Three small infrared sensors warn a delivery robot of stairs. Design the bracket that holds one of them at its angle; we need 600 a year.

Take radius from the robot's vertical axis and height from the floor. The sensor looks outward, 35 degrees below level, through a window centred at radius 223 and height 208. Its mounting face lies 18 mm back along that line. It has two M3 screws, 24 mm apart across the line of sight, and an 8 mm lens that stands 2 mm out of the face.

The bracket stands on a steel deck whose top is at 174 mm, with two M3 threads at radius 189, 10 mm either side of the middle. A ring of lights starts at radius 202.4 and rises to 185 mm. The shell's inner face is at about radius 222 at the window's height, and leans in to about 218 at 225 mm. The only loads are the sensor's 5 g and the jolts of driving.

What matters here is the angle: one degree of error moves the spot on the floor by about 11.5 mm. A folded strip of 2 mm DC01 steel, 34 mm wide, holds it with two bends and no adjustment. It is laser cut, bent and zinc plated.

The foot lies on the deck with two 3.4 mm holes. The leg rises with its outer face at radius 199, which leaves 3.4 mm to the light ring in the middle and 2.7 mm at the edges of the flat strip. Only above the ring, at about 202 mm height, does the strip lean outward by 35 degrees, so that its face is square to the line of sight.

The sensor sits on the inner side and looks through a 10 mm hole, which clears the 8 mm lens. Its two screws go into M3 threads tapped in the sheet. Two millimetres gives four turns, enough for 5 g, and saves loose nuts in a place where fingers hardly fit.

The part in FreeCAD (millimetres):

```python
"""Cliff bracket."""

import math
import FreeCAD as App
import Part
from FreeCAD import Vector

LOOKOUT_R = 223
LOOKOUT_Z = 208
CLEAR = {3: 3.4, 4: 4.5, 5: 5.5, 6: 6.6}  # clearance holes, ISO 273
CLIFF_PITCH = 24
LOOKOUT_DIP, LOOKOUT_BACK = 35, 18  # three look out of the windows, at the floor 520 from the centre
LOOKOUT_T, LOOKOUT_BRACKET_W, LOOKOUT_LEG, LOOKOUT_SCREW = 2, 34, 198, (189, 10)
DECK_Z = 170
DECK_T = 4
DECK_TOP = DECK_Z + DECK_T


def tan(degrees):
    return math.tan(math.radians(degrees))


def pair(x, y):
    return [(x, y), (x, -y)]


def holes(plane, points, diameter, depth):
    """Cutters from plane down against its normal."""
    down = plane.Rotation.multVec(Vector(0, 0, -1))
    return [Part.makeCylinder(diameter / 2, depth, plane.multVec(Vector(x, y, 0)), down) for x, y in points]


def folded(middle, thickness, width):
    """A strip bent along the middle line at a radius of its thickness, width / 2 to each side of the XZ plane."""
    points = [Vector(x, -width / 2, z) for x, z in middle]
    directions = [(b - a).normalize() for a, b in zip(points, points[1:])]
    radius = 1.5 * thickness  # of the middle line

    def beside(point, direction, distance):
        return point + direction.cross(Vector(0, 1, 0)) * distance

    def side(distance):
        edges = []
        start = beside(points[0], directions[0], distance)
        for corner, u, v in zip(points[1:-1], directions, directions[1:]):
            half = u.getAngle(v) / 2
            setback = radius * math.tan(half)
            outward = (u - v).normalize()
            a = beside(corner - u * setback, u, distance)
            b = beside(corner - outward * (radius / math.cos(half) - radius), (u + v).normalize(), distance)
            c = beside(corner + v * setback, v, distance)
            edges += [Part.LineSegment(start, a).toShape(), Part.Arc(a, b, c).toShape()]
            start = c
        edges.append(Part.LineSegment(start, beside(points[-1], directions[-1], distance)).toShape())
        return edges

    def across(point, direction):
        return Part.LineSegment(beside(point, direction, -thickness / 2), beside(point, direction, thickness / 2)).toShape()

    edges = side(-thickness / 2) + [across(points[-1], directions[-1])]
    edges += side(thickness / 2)[::-1] + [across(points[0], directions[0])]
    return Part.Face(Part.Wire(edges)).extrude(Vector(0, width, 0))


LOOKOUT = (App.Placement(Vector(LOOKOUT_R, 0, LOOKOUT_Z), App.Rotation(Vector(0, 1, 0), LOOKOUT_DIP - 90))
           * App.Placement(Vector(0, 0, LOOKOUT_BACK), App.Rotation()))  # a front cliff sensor's seat; it looks along -z
LOOKOUT_TIP = LOOKOUT.multVec(Vector(9, 0, -LOOKOUT_T / 2))
LOOKOUT_FOLD = ([(LOOKOUT_SCREW[0] - 6, DECK_TOP + LOOKOUT_T / 2), (LOOKOUT_LEG, DECK_TOP + LOOKOUT_T / 2),
                 (LOOKOUT_LEG, LOOKOUT_TIP.z - (LOOKOUT_TIP.x - LOOKOUT_LEG) / tan(LOOKOUT_DIP)), (LOOKOUT_TIP.x, LOOKOUT_TIP.z)], LOOKOUT_T, LOOKOUT_BRACKET_W)

bracket = folded(*LOOKOUT_FOLD)
bracket = bracket.cut(holes(LOOKOUT, [(0, 0)], 10, LOOKOUT_T) + holes(LOOKOUT, pair(0, CLIFF_PITCH / 2), 3, LOOKOUT_T))
deck = App.Placement(Vector(0, 0, DECK_TOP + LOOKOUT_T), App.Rotation())
bracket = bracket.cut(holes(deck, pair(*LOOKOUT_SCREW), CLEAR[3], LOOKOUT_T))

result = bracket
Part.show(result)
```
